Goal: share vacuum from two ejectors among 18 suction cups, in two separate halves, and carry the whole gripper. Datum is the middle of the top face.

On top, the robot's stem pulls down through a spacer with four M5 screws on Ø38, on the diagonals, entering 8 mm. Four more, at (±34, ±33), enter 9 mm and hold the valves. The ejectors screw in at (±99, 0) with M8 nipples, 7 mm of thread, 4 mm bore.

Below lies a cup plate, 294 × 140 mm. Its cups form six columns and three rows at 47 mm pitch. Twelve M5 screws come up at the columns' x and y ±63, entering 8 mm. Between the two goes a foam gasket, 279 × 113 × 1.5 mm with R10 corners and a Ø10 hole at each cup, to be squeezed by a third.

Goods of 15 kg pull with up to 300 N. Weight counts against payload. 400 a year.

Milled channels replace eighteen hoses. I cut them into the underside of a 294 × 140 mm plate of 6061, which is light, takes threads and needs only two set-ups.

A recess 280 × 114 mm and 1 mm deep holds the gasket. When the plates meet, the 1.5 mm foam is squeezed to 1 mm and the metal carries the screws' force.

Each column of cups gets a channel 10 mm wide. A cross channel joins three columns on each side, and 37 mm of solid land keeps the halves apart. The channels lie 4 mm deep from the face, so 10 × 3 mm stays open above the gasket, more than twice the area of the nipple's 4 mm bore.

The plate is 16 mm thick. The ejector threads run through 12 mm into the cross channels, and the deepest blind M5 holes end 2.4 mm above the recess at full diameter and 1.1 mm above it at the drill's point, clear of every channel, so they can't leak.

The model, in CadQuery:

```python
"""Vacuum manifold."""

import math
import cadquery as cq

PITCH = {3: 0.5, 4: 0.7, 5: 0.8, 6: 1, 8: 1.25, 10: 1.5, 12: 1.75, 16: 2, 20: 2.5}


def corners(width, height, centre=(0, 0)):
    return [(centre[0] + i * width / 2, centre[1] + j * height / 2) for i, j in ((1, 1), (-1, 1), (-1, -1), (1, -1))]


STEM_FOOT = (48, 9)
SPACER_WIDTH = 8
MANIFOLD = (294, 140, 16)
GASKET, GASKET_CORNER, GASKET_RECESS = (280, 114, 1.5), 10, 1  # closed-cell foam, squeezed by a third when the plates meet
CUP_PLATE_T = 8
CUP_PITCH = 47
CUP_COLUMNS = 6
AIR_THREAD = 8
CUP_X = [(k - (CUP_COLUMNS - 1) / 2) * CUP_PITCH for k in range(CUP_COLUMNS)]
CHANNEL = (10, 4)  # width, depth from the underside; the channels below form two vacuum zones
CHANNEL_LENGTH = 2 * CUP_PITCH + CHANNEL[0]
EJECTOR_X = 99
BRACKET_T = 3


def tapped(places, d, length, grip):
    """Tapped holes for screws of a length and grip, with the drill running on ahead of the tap."""
    depth = math.ceil(length - grip + 1.5 * PITCH[d])
    drill_size = round(d - PITCH[d] + 0.01, 1)
    return places.cboreHole(drill_size, d, depth, depth + 2 * PITCH[d])


# plate with the gasket recess in its underside
manifold = (
    cq.Workplane("XY")
    .box(*MANIFOLD, centered=(True, True, False))
    .translate((0, 0, -MANIFOLD[2]))
    .edges("|Z")
    .fillet(4)
)
recess = (
    cq.Workplane("XY", origin=(0, 0, -MANIFOLD[2]))
    .rect(*GASKET[:2])
    .extrude(GASKET_RECESS)
    .edges("|Z")
    .fillet(GASKET_CORNER)
)
manifold = manifold.cut(recess)

# vacuum channels
underside = cq.Workplane("XY", origin=(0, 0, -MANIFOLD[2]))
for x in CUP_X:
    manifold = manifold.cut(underside.center(x, 0).slot2D(CHANNEL_LENGTH, CHANNEL[0], 90).extrude(CHANNEL[1]))
for s in (1, -1):
    manifold = manifold.cut(underside.center(s * CUP_X[4], 0).slot2D(CHANNEL_LENGTH, CHANNEL[0]).extrude(CHANNEL[1]))

# gripper screws
manifold = tapped(
    manifold.faces(">Z").workplane(origin=(0, 0, 0)).polarArray(38 / 2, 45, 360, 4),
    5, 25, STEM_FOOT[1] + SPACER_WIDTH,
)

# bracket screws
manifold = tapped(
    manifold.faces(">Z").workplane(origin=(0, 0, 0)).pushPoints(corners(68, 66)),
    5, 20, SPACER_WIDTH + BRACKET_T,
)

# cup plate screws
manifold = tapped(
    manifold.faces("<Z").workplane(origin=(0, 0, 0)).pushPoints([(x, y) for x in CUP_X for y in (-63, 63)]),
    5, 16, CUP_PLATE_T,
)

# air ports into the channels
result = (
    manifold.faces(">Z")
    .workplane(origin=(0, 0, 0))
    .pushPoints([(-EJECTOR_X, 0), (EJECTOR_X, 0)])
    .hole(AIR_THREAD, MANIFOLD[2] - CHANNEL[1])
)
```
